On a two-blade helicopter head, this link carries the swashplate's movement up to one blade's pitch arm while the head rocks 2 degrees each way.
- Upper end: spherical bearing, outer race 12 mm across and 3 mm wide, ball 5 mm wide with a 4 mm bolt. Its centre is the datum.
- Lower end: a ball joint 81 mm below the datum, whose 15 mm shank points up and takes an M3 stud.
- Push and pull up to 150 N with the servos stalled.
- The rotor hub's nearest face is 13.5 mm from the datum, across the bolt.
- It whirls at 1,450 rpm, so it should be light.
- One per machine, 100 a year.

The load is small and the mass whirls, so I mill the link from 6061-T6, 6 mm thick.

The head is rounded to about 8 mm radius, which leaves over 5 mm to the hub. The race is pressed in from one face to a depth of 4.5 mm against a shoulder. That centres the 3 mm race in the thickness, and puts push and pull on the link's middle plane.

From the head the link tapers to a 7 mm foot, 65 mm below the datum and 1 mm above the ball joint's shank. The foot has an M3 thread 8 mm deep. The weakest section lies beside the race, where about 25 mm² is left, and sees 150 / 25 = 6 MPa.

With so little stress, a long triangular window takes out the middle and leaves two legs. Its rounded tip stops about 9 mm above the end of the thread's drilled hole, so the foot stays solid. Screwing the ball joint further on or off its stud sets the length. With a foot at 66 mm its shank would butt at 66 + 15 = 81 mm, and the link could be lengthened and not shortened. The 1 mm gap over the shank lets the link be shortened by up to 1 mm.

CAD program (build123d, mm):

```python
"""Free link. The origin is the datum; x runs along the bolt, and y is up."""

import math
from build123d import *

PITCH = {2.5: 0.45, 3: 0.5, 4: 0.7, 5: 0.8, 6: 1, 8: 1, 20: 1}  # ISO metric: coarse to M6, fine above
LEAD_IN = 0.5
RING_FIT = 0.01  # a ball bearing's interference on the diameter: N7, k5
LINK_L = 81
FREE_LINK_T, FREE_LINK_HEAD, LINK_BEARING = 6, 16, (4, 12, 5, 3)  # GE4C: bore, outside, widths of ball and race
SHANK = 15
LINK_ROOM = 1  # between foot and shank, so that the link can be shortened
LOW = (Align.CENTER, Align.CENTER, Align.MIN)


def outline(points, plane=Plane.XY):
    """A face through corners (u, v), or (u, v, radius) where a corner is rounded."""
    spots, runs = [Vector(p[0], p[1]) for p in points], []
    for k, p in enumerate(points):
        here, radius = spots[k], p[2] if len(p) > 2 else 0
        back, ahead = (spots[k - 1] - here).normalized(), (spots[(k + 1) % len(spots)] - here).normalized()
        half = math.radians(back.get_angle(ahead)) / 2
        leg = radius / math.tan(half)
        runs.append([here + back * leg, here + (back + ahead).normalized() * (radius / math.sin(half) - radius), here + ahead * leg] if radius else [here])
    edges = []
    for run, following in zip(runs, runs[1:] + runs[:1]):
        if len(run) == 3:
            edges.append(Edge.make_three_point_arc(*run))
        if (run[-1] - following[0]).length > 1e-6:
            edges.append(Edge.make_line(run[-1], following[0]))
    face = Face(Wire(edges))
    return plane * (face if face.normal_at().Z > 0 else -face)


def mirrored(points):
    """The whole of an outline whose half at u > 0 is given."""
    return points + [(-p[0], *p[1:]) for p in points[::-1]]


def boss(start, way, d, length, mode=Mode.ADD):
    with Locations(Plane(start, z_dir=way).location):
        Cylinder(d / 2, length, align=LOW, mode=mode)


def bore(start, way, d, depth):
    boss(start, way, d, depth, Mode.SUBTRACT)


def led_in(start, way, d, depth, chamfer=LEAD_IN):
    """A bore with a lead-in chamfer at its mouth."""
    bore(start, way, d, depth)
    with Locations(at(start, way)):
        Cone(d / 2 + chamfer, d / 2, chamfer, align=LOW, mode=Mode.SUBTRACT)


def tapped(start, way, d, depth):
    """A blind thread, with the tap drill's hole running on beyond it."""
    bore(start, way, d, depth)
    bore(start, way, d - PITCH[d], depth + 2.5 * PITCH[d])


def at(point, way=(0, 0, 1), x=None):
    """The place of a piece whose z axis points that way."""
    return Plane(point, x_dir=x or ((0, 1, 0) if abs(Vector(way).normalized().X) > 0.999 else tuple(Vector(1, 0, 0) - Vector(way).normalized() * Vector(way).normalized().X)), z_dir=way).location


r, foot = FREE_LINK_HEAD / 2, SHANK + LINK_ROOM - LINK_L
with BuildPart() as link:
    extrude(outline(mirrored([(3.5, foot), (3.5, foot + 10, 6), (r + 0.5, r, r - 0.5)]), Plane.XY.rotated((0, 90, 0))), amount=FREE_LINK_T / 2, both=True)
    extrude(outline([(-4.6, -10, 2), (4.6, -10, 2), (0, foot + 6, 1.25)], Plane.XY.rotated((0, 90, 0))), amount=FREE_LINK_T, both=True, mode=Mode.SUBTRACT)
    led_in((FREE_LINK_T / 2, 0, 0), (-1, 0, 0), LINK_BEARING[1] - RING_FIT, (FREE_LINK_T + LINK_BEARING[3]) / 2)
    bore((FREE_LINK_T / 2, 0, 0), (-1, 0, 0), LINK_BEARING[1] - 1.5, FREE_LINK_T)
    tapped((0, foot, 0), (0, 1, 0), 3, 8)

result = link.part
```
